This screw sets a cultivator's working depth by hand. It turns in a cross pin at its lower end, runs through a swivelling nut block and carries a crank on top.

From the cross pin's middle, along the screw:
- the cross pin is 20 mm thick here, with a 12.5 mm hole; the screw must push and pull it while turning;
- the nut block is 40 mm long, tapped to suit the screw; its middle travels from 130 to 202 mm, and the screw or crank must stop it at both ends;
- the crank's hub is 72 mm long, 14 mm in bore and 20 mm outside at its lower end, with a 6 mm cross pin 12 mm below its top.

Thrust is up to 4.2 kN. A hand may put 200 N on the 110 mm crank. The setting must hold without a lock. Outdoors; 400 a year.

Holding without a lock means a shallow thread. M18 x 2.5 has a lead angle of 2.8°, well below the friction angle of steel on steel, and standard taps cut the block.

I start from 20 mm bright C45 bar and leave it full size up to 110 mm, where its step meets the block at the lower end of travel. A 5 mm relief, 14.5 mm across, lets the block run right up to that step. The thread ends at 222 mm. There the crank's hub seats, and its lower end stops the block at 202 mm.

Above the thread the bar is 13.9 mm, less than the thread's core, so the block screws on from that end. The crank's pin hole leaves 71 mm² there; 200 N on the crank at the stop may pull with 10 kN, about 140 MPa.

The lower end is 12 mm, threaded for a slotted nut with a split pin. The shoulder above it pushes the cross pin, the nut pulls it, and 0.3 mm of play lets the screw turn. It is zinc plated.

CAD program (CadQuery, mm):

```python
"""Spindle."""

import cadquery as cq

CROSS_PIN_AF = 20
SPINDLE_D = 18
SHANK_D = 20
SHANK_TOP = 110
THREAD_TOP = 222
RELIEF_D, RELIEF_L = 14.5, 5  # lets the block run right down to that step
TIP_D, TIP_END, NUT_PLAY, SPLIT_HOLE = 12, -30, 0.3, 2.5
SPLIT_Z = -CROSS_PIN_AF / 2 - NUT_PLAY - 12
SPIGOT_D = 13.9
BOSS_L = 24
PIN_D = 6
NECK_L = 48  # the neck of the crank's hub, as thick as the shank, meets the block and ends its upward travel


def turned(profile):
    """A piece turned about z, from the (diameter, z) corners of its half section."""
    return (
        cq.Workplane("XZ")
        .polyline([(d / 2, z) for d, z in profile])
        .close()
        .revolve(360, (0, 0), (0, 1))
    )


def cross_drilled(blank, *holes):
    """Holes along x, each given as (diameter, z)."""
    for d, z in holes:
        blank = blank.cut(cq.Workplane("YZ").center(0, z).circle(d / 2).extrude(SHANK_D, both=True))
    return blank


SPINDLE_TOP, PIN_Z = THREAD_TOP + NECK_L + BOSS_L, THREAD_TOP + NECK_L + BOSS_L / 2
SPINDLE = [(0, SPINDLE_TOP), (SPIGOT_D - 2, SPINDLE_TOP), (SPIGOT_D, SPINDLE_TOP - 1), (SPIGOT_D, THREAD_TOP), (SPINDLE_D - 3, THREAD_TOP),
           (SPINDLE_D, THREAD_TOP - 1.5), (SPINDLE_D, SHANK_TOP), (SHANK_D, SHANK_TOP), (SHANK_D, CROSS_PIN_AF / 2),
           (TIP_D, CROSS_PIN_AF / 2), (TIP_D, TIP_END + 1.5), (TIP_D - 3, TIP_END), (0, TIP_END)]

blank = cross_drilled(turned(SPINDLE), (PIN_D, PIN_Z), (SPLIT_HOLE, SPLIT_Z))
relief = (
    cq.Workplane("XY", origin=(0, 0, SHANK_TOP))
    .circle(SHANK_D / 2)
    .circle(RELIEF_D / 2)
    .extrude(RELIEF_L)
)

result = blank.cut(relief)
```
